An alternator that loses 42 kW is cooled by a fan on its own rotor, which turns at 1500 rpm and should draw about 1 m³/s forward through the machine and throw it out sideways. Its seat on the rotor's hub is the datum: a flat face with a 200 mm spigot pointing back toward the alternator and six M12 threads on a 240 mm circle. A fixed baffle with a 520 mm eye stands 78 mm behind the seat and must be cleared by 5 mm, the casing round the fan is 770 mm inside, and its six outlet windows reach from 44 mm in front of the seat to 42 mm behind it; yearly need is 150.

Air comes in through the eye and has to leave at the rim, so this is a back plate with radial blades. I cast it in A356 in sand, blades down. Straight blades with 2 degrees of draft draw cleanly from the mould.

The blades end 72 mm behind the seat, 6 mm from the baffle, so little air slips back. Their inner edges run from 190 to 230 mm radius, inside the eye's 260, and catch the air as it enters. Eleven blades share no factor with six windows, so only one at a time passes the middle of a window, which softens the tone.

At 680 mm the rim runs at 53 m/s and leaves 45 mm to the casing. A free rim at that speed sees 2680 x 53² = 7.5 MPa. The blades add more, since they stand on one side of the plate: each weighs 0.155 kg and pulls outward with 1.04 kN, 31 mm from the plate's middle. Round the edge of the 290 mm boss the eleven bend the 8 mm plate with 6 x 11 x 1040 x 31 / (π x 290 x 8²) = 36 MPa. Together that is some 44 MPa, about a quarter of the 165 MPa at which sand-cast A356 yields once hardened to T6, so the plate holds.

Only the boss, 10 mm thick, is faced on both sides. Its 200.1 mm bore centres the fan, which is balanced after drilling. The flow of 1 m³/s is still to be tested.

CAD program (build123d, mm):

```python
"""Rotor fan. Radial blades on a back plate; the boss is faced on both sides."""

import math
from build123d import *

def about(size, middle=0):
    """The two ends of a size that is centred on a place."""
    return middle - size / 2, middle + size / 2


CLEARANCE = {4: 4.5, 5: 5.5, 6: 6.6, 6.3: 7, 8: 9, 10: 11, 12: 13.5, 16: 17.5, 20: 22}
DRAFT = 2
ROOT_R = 4
HUB_D = 200
HUB_FLANGE = 280
HUB_CIRCLE = 240
ROTOR_FAN_D = 680
ROTOR_FAN_T = 10
ROTOR_FAN_L = 72
ROTOR_FAN_BLADES = 11
ROTOR_FAN_BOLTS = 6
SPIGOT_PLAY = 0.1
X, Y, Z = Vector(1, 0, 0), Vector(0, 1, 0), Vector(0, 0, 1)
CUT = Mode.SUBTRACT


def polar(radius, degrees):
    return radius * math.cos(math.radians(degrees)), radius * math.sin(math.radians(degrees))


def bolt_circle(x, circle, count, start=0):
    """Points on a circle about the x axis."""
    return [(x, *polar(circle / 2, start + k * 360 / count)) for k in range(count)]


def plane_y(y):
    """A sketch plane with x to the right and z up."""
    return Plane.XZ.offset(-y)


def bosses(places, way, diameter, length, mode=Mode.ADD):
    add([Solid.make_cylinder(diameter / 2, length, Plane(tuple(at), z_dir=way)) for at in places], mode=mode)


def drill(places, way, diameter, depth):
    bosses(places, way, diameter, depth, CUT)


def outline(points, radius=0):
    """A closed outline. A point's third number rounds that corner; radius rounds them all."""
    with BuildSketch() as sketch:
        with BuildLine():
            Polyline(*(point[:2] for point in points), close=True)
        make_face()
        if radius:
            fillet(sketch.vertices(), radius)
        for u, v, corner in (point for point in points if len(point) == 3):
            fillet(sketch.vertices().sort_by_distance((u, v))[0], corner)
    return sketch.sketch


def prism(sketch, axis, limits, mode=Mode.ADD):
    """Extrudes a sketch between two limits; it is drawn in (y, z), (x, z) or (x, y) for the axis X, Y or Z."""
    low, high = sorted(limits)
    plane = Plane.YZ.offset(low) if axis == X else plane_y(low) if axis == Y else Plane.XY.offset(low)
    extrude(plane * sketch, high - low, dir=axis, mode=mode)


def turned(profile, centre=(0, 0), radius=0, mode=Mode.ADD):
    """Revolves (x, radius) points about a line along x through (y, z)."""
    revolve(Pos(0, *centre) * outline(profile, radius), Axis((0, *centre), X), mode=mode)


def ring(span, outside, inside, mode=Mode.ADD):
    turned([(span[0], inside / 2), (span[0], outside / 2), (span[1], outside / 2), (span[1], inside / 2)], mode=mode)


def drafted(length):
    return length * math.tan(math.radians(DRAFT))


def ribs(root, tip, thickness, radii, slopes, count):
    """Cast ribs or blades round the x axis, drafted and filleted at the root; slopes shorten them toward the tip, inside and outside."""
    sunk, half = root - math.copysign(1, tip - root), thickness / 2
    foot = half + drafted(abs(tip - root))
    flank = [(sunk, foot + ROOT_R + 1), (root, foot + ROOT_R + 1), (root, foot, ROOT_R), (tip, half, half / 2)]
    with BuildPart() as rib:
        prism(outline(flank + [(x, -v, *corner) for x, v, *corner in reversed(flank)]), Y, radii)
        prism(outline([(sunk, radii[0]), (tip, radii[0] + slopes[0]), (tip, radii[1] - slopes[1]), (sunk, radii[1])]), Z, about(6 * foot), Mode.INTERSECT)
    add([rib.part.rotate(Axis.X, k * 360 / count) for k in range(count)])


ROTOR_FAN_WEB, ROTOR_FAN_BOSS = (1, ROTOR_FAN_T - 1), HUB_FLANGE + 10


def fan_blades():
    ribs(ROTOR_FAN_WEB[1], ROTOR_FAN_L, 5, (190, ROTOR_FAN_D / 2 - 3), (40, 3), ROTOR_FAN_BLADES)


with BuildPart() as fan:
    ring(ROTOR_FAN_WEB, ROTOR_FAN_D, HUB_FLANGE)
    ring((0, ROTOR_FAN_T), ROTOR_FAN_BOSS, HUB_D + SPIGOT_PLAY)
    fan_blades()
    drill(bolt_circle(0, HUB_CIRCLE, ROTOR_FAN_BOLTS), X, CLEARANCE[12], ROTOR_FAN_T)

result = fan.part
```
